Under a slotted work table a cylinder raises twelve anvils into the slots, to back up heads that press from above. This part carries the anvils and comes to rest against the table's underside. In mm from the centre; 20 a year.

- Anvils: 40 wide and 220 long, at x ±100, ±200 and ±300, centred at y ±195. Each has two M4 screws, 102.5 either side of its own centre along y.
- Cylinder rod: 20 across, M10 thread in its end, at the centre. Two 20 guide rods with M8 threads at x ±200, y 0. All come from below.
- The table's slots are 44 wide and 224 long, with round ends, each centred on its anvil. Its brackets are 40 wide, at x ±250, and hang down beyond y ±309.
- Nothing may stand above the top face except the anvils.
- Load: up to 285 N on each anvil, at worst at y ±285. No anvil may sink more than 0.3.
- The cylinder first lifts with 620 N, of which at least half should be left over.

The part has to be stiff out at its corners yet light enough to lift. A full plate 40 mm thick would weigh about 42 kg and use two thirds of the 620 N. A comb with a spine 140 mm wide and a 44 mm finger under each anvil weighs 23 kg.

At 40 mm thick, a finger with 285 N at its far end bends 0.06 mm from the spine. The spine, held at the centre, gives about 0.17 mm at x ±300 under all twelve loads. It also bends across its width, which lowers the end of an outermost finger by about 0.05 mm more. Together that is 0.28 mm, just within the 0.3 mm allowed. Half the thickness would give eight times as much.

I rout it from 6061 tooling plate. Corners have an 8 mm radius, so a cutter stiff enough for 40 mm of depth can reach them. The fingers end at y ±305, short of the brackets.

Rod screws enter from above in counterbores, with their heads below the face. The anvils' M4 threads are blind, 12 mm deep.

The part in CadQuery (millimetres):

```python
"""Anvil comb. Its outer fingers meet the table on both sides of each bracket."""

import cadquery as cq

CLEAR = {3: 3.4, 4: 4.5, 5: 5.5, 6: 6.6, 8: 9, 10: 11}  # ISO 273 clearance holes
COARSE = {3: 0.5, 4: 0.7, 5: 0.8, 6: 1, 8: 1.25, 10: 1.5, 16: 2}
COUNTERBORE = {8: (16, 5), 10: (20, 6)}  # for ISO 7380 heads


def pm(*sizes, about=0):
    """Each size to either side of a centre."""
    return tuple(about + side * size for size in sizes for side in (-1, 1))


HEAD_X, SLOT = (-300, -200, -100, 100, 200, 300), 44
ROW_MIN = 105
ROW_MAX = 285
SLOT_Y = (ROW_MIN + ROW_MAX) / 2
DECK_ROD_X = 200
PISTON_THREAD = 10
COMB = 40
COMB_SPINE = 70
ANVIL_WIDTH = 40
ANVIL_SCREW = 102.5


def rod_holes(body, rod_x):
    """For the screws of a piston rod and two guide rods, with the play that lets the rods be set to their bushes."""
    for places, m in (([(0, 0)], PISTON_THREAD), ([(x, 0) for x in pm(rod_x)], 8)):
        body = body.pushPoints(places).cboreHole(CLEAR[m], *COUNTERBORE[m])
    return body


def blind_taps(body, places, m, depth):
    """Tapped to depth and drilled four pitches further."""
    drill = round(m - COARSE[m] + 0.01, 1)
    return (
        body.pushPoints(places)
        .hole(m, depth)
        .pushPoints(places)
        .hole(drill, depth + 4 * COARSE[m])
    )


ANVIL_SCREWS = [(x, y) for x in HEAD_X for centre in pm(SLOT_Y) for y in pm(ANVIL_SCREW, about=centre)]

fingers = (
    cq.Workplane("XY")
    .pushPoints([(x, 0) for x in HEAD_X])
    .rect(SLOT, 2 * ROW_MAX + ANVIL_WIDTH)
    .extrude(-COMB)
)
comb = (
    cq.Workplane("XY")
    .rect(2 * HEAD_X[-1] + SLOT, 2 * COMB_SPINE)
    .extrude(-COMB)
    .union(fingers)
    .edges("|Z")
    .fillet(8)
)
comb = blind_taps(comb, ANVIL_SCREWS, 4, 12)
comb = rod_holes(comb, DECK_ROD_X)

result = comb
```
